Here is the fixed half of a cable swivel on top of a robot's arm. It stands on a 2 mm steel panel and holds the bearings in which the conduit's spindle turns.

The panel has four 3.4 mm holes on a 50 mm circle. M3 screws and standoffs come up through them from below and reach 6 mm above the panel. Fittings round about leave a circle of 60 mm. In the centre, a 23 mm bundle of leads comes up through a rubber bush.

The bearings are two 30 × 42 × 7, face to face, and go in from below with a snap ring for a 42 mm bore, 1.5 mm thick. The spindle enters from above: it is 33 mm across where it passes your top edge, then widens to 49 mm just above. The conduit may pull 50 N sideways, 76 mm above your top. Make it for indoor use and 600 robots a year.

A plain round body, 58 mm across and 44 mm high, fits the free circle. At the top a lip 2.5 mm thick with a 38 mm hole holds the outer rings and clears the spindle by 2.5 mm all round.

Below the lip the 42 mm bearing bore has a 43.2 mm groove for the snap ring, just behind the second bearing. From 22 mm below the top the bore opens to 43 mm, so bearings and ring slide in freely and the leads have room.

The foot has four M3 threads, 7 mm deep, on the 50 mm circle, with 2 mm of metal inside them. The conduit tips the housing with 50 × 120 = 6,000 N mm, about 73 N on the worst screw when the pull is in line with it.

Two flats, 56 mm across, near the top let a spanner hold it. It is turned from free-cutting steel and painted, with bearing seat and threads masked.

The part in build123d (millimetres):

```python
"""Upper swivel housing, drawn upside down: z = 0 is its top edge, and z grows toward the foot, which stands on the panel at z = 44."""

import functools
import math
from build123d import *

PITCH = {3: 0.5, 4: 0.7, 5: 0.8, 6: 1, 8: 1.25}
LEAD_IN = 0.5


def ring(diameter, count, start=0):
    """Places on a bolt circle."""
    return [(diameter / 2 * math.cos(a), diameter / 2 * math.sin(a)) for a in (math.radians(start + 360 * k / count) for k in range(count))]


SWIVEL_HOLES = ring(50, 4, 45)
SWIVEL_D = 58
LIP_D = 38
LIP_T = 2.5
SWIVEL_EDGE = 1.5
BEARING = (30, 42, 7)  # 6806, two in each swivel
RING_GROOVE = (29.2, 43.2)
RING_SLOT = 1.6
RING_H = LIP_T + 2 * BEARING[2]
JOURNAL_H = RING_H + 4.5
UPPER_HOUSING = 44
STRAIGHT_M = 50
NIP_DEPTH = 11
THREAD_RELIEF = 4
HOUSING_FLATS = (56, 10)
UP = (Align.CENTER, Align.CENTER, Align.MIN)


def section(*points):
    """A half section (radius, height), to be revolved about z."""
    with BuildSketch(Plane.XZ) as half:
        Polygon(*points, align=None)
    return half.sketch


def at(places, z):
    return [(x, y, z) for x, y in places]


def point_of(d):
    """Height of a 140 degree drill's point."""
    return d / 2 * math.tan(math.radians(20))


@functools.cache
def blind(d, depth, thread=0):
    """A drilled hole down from z = 0; with thread, it is tapped to depth and drilled two pitches deeper."""
    core, deep = (d - PITCH[d], depth + 2 * PITCH[d]) if thread else (d, depth)
    steps = [(d / 2, -depth), (core / 2, -depth)] if thread else []
    with BuildPart() as hole:
        revolve(section((0, 1), (d / 2, 1), *steps, (core / 2, -deep), (0, -deep - point_of(core))), Axis.Z)
    return hole.part


def tapped(d, depth):
    add(blind(d, depth, True), mode=Mode.SUBTRACT)


def housing_profile(length, threaded):
    """Outside from the lip, and inside back from the mouth."""
    r, bore, groove = SWIVEL_D / 2, BEARING[1] / 2, RING_GROOVE[1] / 2
    foot = [(r, length - SWIVEL_EDGE), (r - SWIVEL_EDGE, length)] if threaded else [(r, length - 3), (r - 1, length - 2), (r - 1, length)]
    relief = length - NIP_DEPTH - THREAD_RELIEF
    mouth = ([(STRAIGHT_M / 2, length), (STRAIGHT_M / 2, length - NIP_DEPTH), (STRAIGHT_M / 2 + 0.3, length - NIP_DEPTH), (STRAIGHT_M / 2 + 0.3, relief), (bore + LEAD_IN, relief), (bore, relief - LEAD_IN)] if threaded else
             [(bore + LEAD_IN, length), (bore + LEAD_IN, JOURNAL_H + 1), (bore, JOURNAL_H)])
    return ([(r - SWIVEL_EDGE, 0), (r, SWIVEL_EDGE), *foot],
            [*mouth, (bore, RING_H + RING_SLOT), (groove, RING_H + RING_SLOT), (groove, RING_H), (bore, RING_H), (bore, LIP_T), (LIP_D / 2, LIP_T), (LIP_D / 2, 0)])


def two_flats(across, low, length):
    with Locations((0, across / 2 + 5, low), (0, -across / 2 - 5, low)):
        Box(SWIVEL_D, 10, length, align=UP, mode=Mode.SUBTRACT)


outside, inside = housing_profile(UPPER_HOUSING, False)
with BuildPart() as housing:
    revolve(section(*outside, *inside), Axis.Z)
    two_flats(HOUSING_FLATS[0], 0, HOUSING_FLATS[1])
    with Locations(*at(SWIVEL_HOLES, UPPER_HOUSING)):
        tapped(3, 7)

result = housing.part
```
